On a model truck's polystyrene deck, a servo pedestal stands directly ahead of the motor cradle. A plate on each side ties the two together. Datum: the joint between them, x forward, heights above the deck.
- Cradle cheek: 2 mm polystyrene, outer face 20.5 mm from the centre line, ending at x 0 and at least 29 mm high there.
- Pedestal's rear wall: x 0 to 2, 23.5 mm high, its end flush with the cheek's outer face. The front wall stands 24 mm further ahead.
- A rib on the cheek ends at x −13.
- The pedestal's top overhangs from x 0 forward, at 23.5 mm.
- The stalled servo pushes or pulls the pedestal along x with 71 N in mid-travel and up to 110 N at full lock, 55 mm above the deck, shared by both sides.
- Two a year.

The servo's pull tries to open the butt joint between wall and cheek. A plate lapped over the outside takes that pull in shear, so I rout one from 2 mm polystyrene, the same as its neighbours, and weld it with solvent.

It starts against the rib at x −13, which also locates it, and is 19 mm high. That gives 247 mm² on the cheek. The wall offers only its end, 2 × 19 = 38 mm², and that is the weak place. The pull also tilts the pedestal, with 71 N × 55 / 24 = 163 N at this wall. Half of each makes 89 N, or 2.3 MPa, and 3.6 MPa at full lock, which a solvent weld bears. The foot is glued to the deck along its whole 21 mm, of which 8 lie ahead of the joint. The top edge stays 4.5 mm below the pedestal's overhang, so the plate can go on before or after it.

The part in FreeCAD (millimetres):

```python
"""Pedestal side, drawn flat: x runs forward from 21 mm behind the joint, y up from the deck, z through the sheet."""

import FreeCAD as App
import Part
from FreeCAD import Vector

SHEET = 2
PEDESTAL_SIDE = (8, 29, 19)

x0, x1, height = PEDESTAL_SIDE

result = Part.makeBox(x1 - x0, height, SHEET, Vector(x0, 0, 0))
Part.show(result)
```
